Please design the hand lever of the over-centre latch that holds a drone's folding arm up. Sizes are in mm from the lever's own pivot, with the arm raised.

The pivot is a 3 mm pin through a fixed lug 10 wide. A link, set by its thread to 45 from pin to pin, connects the lever to the arm; its lever end is a flat eye, 1.6 thick, on a 3 mm pin 57 from the pivot. The link's other pin sits on the arm, 13.1 from the pivot. So the link is 1.1 too long when the three pins are in line, and about 0.8 too long when shut. Nothing else in the latch gives. Shut, it comes to rest on the arm's lug, which is rounded to 5 about that last pin.

It must press the joint with at least 400 N, be worked by a bare hand and last in pesticide mist. Yearly need: 1,800.

The lever has to be a spring as well as a handle. Pulled in a straight line between its pins it would hardly stretch, so I set its web 9 mm off that line and let the pull bend it.

The web is 18 mm wide and 3 thick. Its give is about F x 9² x 57 / (E x 40.5), which comes to some 600 to 700 N/mm once the stiff ends are counted. That is about 740 N with the pins in line and 530 N when shut.

At 740 N the web bears 740 x 9 / 27 + 14 = 260 MPa. 6061 yields only just above that, so the lever is 7075-T6, at about 500 MPa, milled, tumbled and anodised. Milling leaves its long edges sharp, which won't do for a bare hand, so tumbling rounds them to a radius of about 0.3 mm. It comes before anodising, as it would rub the coat off those edges.

Under the web stand two ears at each pin, with reamed 3 mm holes. The slots are 10.2 mm for the fixed lug and 2 mm for the link's eye. The web's underside is 7.5 mm above the pins and lands on the arm's lug just past centre. It runs on 16 mm past the link's pin as a finger grip.

The part in build123d (millimetres):

```python
"""Latch lever. Its web lies off the line of the pins and is the latch's spring, 680 N a mm.

The link is 1.1 too long at dead centre and 0.8 where the lever lies on the arm's lug, 11 degrees past it: 740 N at dead centre, 530 N of preload, and 30 to 37 N at the tip to open."""

import math
from collections import namedtuple
from build123d import *

CORNER = 3.2
LEAD_IN = 0.5
LUG_R = 4
ROOT_LUG_W = 10
LEVER_W, LEVER_T, LEVER_LIFT, LEVER_BACK, LEVER_TIP, LEVER_ARM = 18, 3, 7.5, 4, 73, 57
LATCH_PIN_D = 3
LINK_SLOT = 2
PITCH = {3: 0.5, 4: 0.7, 5: 0.8, 8: 1.25}
UP = (Align.CENTER, Align.CENTER, Align.MIN)
Y = Vector(0, 1, 0)


def polar(r, angle, centre=(0, 0)):
    return (centre[0] + r * math.cos(math.radians(angle)), centre[1] + r * math.sin(math.radians(angle)))


def outline(*corners):
    """A face through corners (x, y), or (x, y, radius) where the corner is rounded."""
    spots, runs = [Vector(*c[:2]) for c in corners], []
    for k, corner in enumerate(corners):
        p, r = spots[k], corner[2] if len(corner) > 2 else 0
        a, b = (spots[k - 1] - p).normalized(), (spots[(k + 1) % len(spots)] - p).normalized()
        half = math.radians(a.get_angle(b)) / 2
        runs.append((p + a * (r / math.tan(half)), p + (a + b).normalized() * (r / math.sin(half) - r), p + b * (r / math.tan(half))) if r else (p, None, p))
    edges = []
    for (start, middle, end), following in zip(runs, runs[1:] + runs[:1]):
        if middle is not None:
            edges.append(Edge.make_three_point_arc(start, middle, end))
        if (following[0] - end).length > 1e-6:
            edges.append(Edge.make_line(end, following[0]))
    face = Face(Wire(edges))
    return face if face.normal_at().Z > 0 else -face


def lobe(centre, r, start, end):
    """Two rounded corners of an outline that make an arc round centre, between the two angles."""
    quarter = (end - start) / 4
    return [(*polar(r / math.cos(math.radians(quarter)), start + k * quarter, centre), r) for k in (1, 3)]


def flank(centre, r, angle, level):
    """Where the tangent at that angle of an arc reaches y = level."""
    x, y = polar(r, angle, centre)
    return (x - (level - y) * math.tan(math.radians(angle)), level)


def along_y(face, y0, y1, mode=Mode.ADD):
    extrude(Plane.XZ.offset(-y0) * face, y1 - y0, dir=Y, mode=mode)


def block(x0, x1, y0, y1, z0, z1, mode=Mode.ADD):
    with Locations((x0, y0, z0)):
        Box(x1 - x0, y1 - y0, z1 - z0, align=Align.MIN, mode=mode)


def round_bar(at, way, d, length, mode=Mode.ADD):
    with Locations(Plane(Vector(at), z_dir=way)):
        Cylinder(d / 2, length, align=UP, mode=mode)


Bore = namedtuple("Bore", "at way d depth kind pitch", defaults=("drill", None))
SINK_D = 6.9


def core_of(bore):
    """Diameter and depth of the hole that is drilled before tapping or blind reaming."""
    if bore.kind == "ream blind":
        return round(bore.d - 0.2, 1), bore.depth + 0.6
    pitch = bore.pitch or PITCH[bore.d]
    return round(bore.d - pitch, 1), bore.depth + (2 * pitch if bore.kind == "tap" else 0)


def cut_holes(bores):
    for bore in bores:
        round_bar(bore.at, bore.way, bore.d, bore.depth, Mode.SUBTRACT)
        if bore.kind in ("tap", "ream blind"):
            round_bar(bore.at, bore.way, *core_of(bore), Mode.SUBTRACT)
        if bore.kind in ("sink", "seat"):
            mouth = SINK_D if bore.kind == "sink" else bore.d + 2 * LEAD_IN
            with Locations(Plane(Vector(bore.at), z_dir=bore.way)):
                Cone(mouth / 2, bore.d / 2, (mouth - bore.d) / 2, align=UP, mode=Mode.SUBTRACT)


LEVER_HOLES = [Bore((x, LEVER_W / 2, 0), -Y, LATCH_PIN_D, LEVER_W, "ream") for x in (0, LEVER_ARM)]
LEVER_FORK = ROOT_LUG_W + 0.2

top, pin = LEVER_LIFT + LEVER_T, (LEVER_ARM, 0)
with BuildPart() as lever:  # its edges are tumbled to a radius of about 0.3 before anodising, which is not drawn
    along_y(outline((-LEVER_BACK, top, 1), *lobe((0, 0), LUG_R, 180, 360), (LUG_R, LEVER_LIFT, CORNER), (*flank(pin, LUG_R, 200, LEVER_LIFT), CORNER), *lobe(pin, LUG_R, 200, 340),
                    (*flank(pin, LUG_R, 340, LEVER_LIFT), CORNER), (LEVER_TIP, LEVER_LIFT, 1), (LEVER_TIP, top, 1)), -LEVER_W / 2, LEVER_W / 2)
    block(-10, 10, -LEVER_FORK / 2, LEVER_FORK / 2, -10, LEVER_LIFT, Mode.SUBTRACT)
    block(LEVER_ARM - 12, LEVER_ARM + 12, -LINK_SLOT / 2, LINK_SLOT / 2, -10, LEVER_LIFT, Mode.SUBTRACT)
    cut_holes(LEVER_HOLES)

result = lever.part
```
